- Forms the bottom and rear wall of a recess in a vehicle's sloping brow, in which a light bar stands.
- The brow is 2 mm sheet and rises rearward at 17.8°. Its opening is 1,150 mm wide and 350 mm long up the slope.
- Datum: the opening's front edge, on the brow's inner face. The rear edge lies 333 mm behind it and 107 mm higher.
- Separate plates close both ends and carry the light bar.
- The light bar is 60 mm deep and 66 mm high, with its middle 218 mm behind the datum. Its cable, 8 mm thick, leaves behind it through a rubber bush for a 16 mm hole, with a bore of 8.5 mm and a groove for a 3 mm wall.
- Rain and washing: water must not get into the nose.
- 10 a year.

The lowest corner of the recess is where water would find a seam, so I make the floor and rear wall from one 2 mm sheet with a bend there. The floor is level and starts at the opening's front edge. The brow's own thickness stands 1.9 mm above it there, so rain leaves over the brow only above that depth, and the rest stays on the floor until it dries. The wall rises square from it and meets the opening's rear edge.

Mild steel welds straight to the brow and takes the same paint system. The end plates carry the lamp, so 2 mm is enough here. The cable hole is 16.5 mm across, for an M16 cable gland that grips the 8 mm cable, with a sealing washer on the floor and a lock nut below. The gland takes the place of the rubber bush, which wouldn't keep the standing water out of the nose: its groove is 1 mm too wide for this sheet, and its bore 0.5 mm too wide for the cable. The hole lies 288 mm behind the front edge, 32 mm clear of the lamp's back, where a spanner reaches the gland. It is 150 mm to one side of the middle, because the gland stands about 25 mm high and the cable leaves the lamp 35 mm above the floor: straight behind the lamp, the cable would have only 10 mm of height to turn down in. From the side it comes over into the gland in bends of 32 mm radius, four times its thickness. Laser cutting and one bend 1,150 mm long make the piece.

CAD program (FreeCAD, mm):

```python
"""Recess floor. The origin is the middle of its front edge, on the underside, 2 mm below the datum."""

import math
import FreeCAD as App
import Part
from FreeCAD import Vector

Z = Vector(0, 0, 1)
HALF, SKIN = 1180, 2  # half the width; panel thickness
X_SKIN = HALF - SKIN
Z_ROOF = 2592
Z_EAVE = 2460
CHAMFER = 130
GLAND_HOLE, X_GLAND = 16.5, 150  # for an M16 cable gland, far enough aside for the lamp's cable to bend over into it
NOSE_TIP = (720, -720)
X_BROW = 920
BROW = Vector(X_BROW, NOSE_TIP[1] * (X_SKIN - X_BROW) / (X_SKIN - NOSE_TIP[0]), Z_EAVE)
CROWN = Vector(X_SKIN - CHAMFER, 0, Z_ROOF - SKIN)
LIGHT_BAR, Y_LIGHT_BAR, RECESS = (1150, 60, 66), -140, (50, 400)  # the recess runs between these lengths up the brow


def rod(d, start, way, length):
    return Part.makeCylinder(d / 2, length, start, way)


def bent_sheet(width, depth, length, thickness, radius):
    """A sheet with a bend up at its back edge and a square flange of that straight length."""
    x, outer = -width / 2, radius + thickness
    y, z = depth + outer, outer + length

    def on_bend(r):
        """The middle of the bend's arc of radius r."""
        return Vector(x, depth + r * math.sin(math.pi / 4), outer - r * math.cos(math.pi / 4))

    front, start = Vector(x, 0, 0), Vector(x, depth, 0)
    end, top = Vector(x, y, outer), Vector(x, y, z)
    top_in, end_in = Vector(x, y - thickness, z), Vector(x, y - thickness, outer)
    start_in, front_in = Vector(x, depth, thickness), Vector(x, 0, thickness)
    profile = Part.Wire([
        Part.LineSegment(front, start).toShape(),
        Part.Arc(start, on_bend(outer), end).toShape(),
        Part.LineSegment(end, top).toShape(),
        Part.LineSegment(top, top_in).toShape(),
        Part.LineSegment(top_in, end_in).toShape(),
        Part.Arc(end_in, on_bend(radius), start_in).toShape(),
        Part.LineSegment(start_in, front_in).toShape(),
        Part.LineSegment(front_in, front).toShape(),
    ])
    return Part.Face(profile).extrude(Vector(width, 0, 0))


BROW_SLOPE = math.atan2(CROWN.z - BROW.z, -BROW.y)
RECESS_FLOOR, RECESS_TOP = (Vector(0, BROW.y + v * math.cos(BROW_SLOPE), BROW.z + v * math.sin(BROW_SLOPE)) for v in RECESS)

deep, high = RECESS_TOP.y - RECESS_FLOOR.y, RECESS_TOP.z - RECESS_FLOOR.z
floor = bent_sheet(LIGHT_BAR[0], deep - SKIN, high - SKIN, SKIN, SKIN)
floor = floor.cut(rod(GLAND_HOLE, Vector(X_GLAND, Y_LIGHT_BAR + 70 - RECESS_FLOOR.y, 0), Z, SKIN))  # cable way

result = floor
Part.show(result)
```
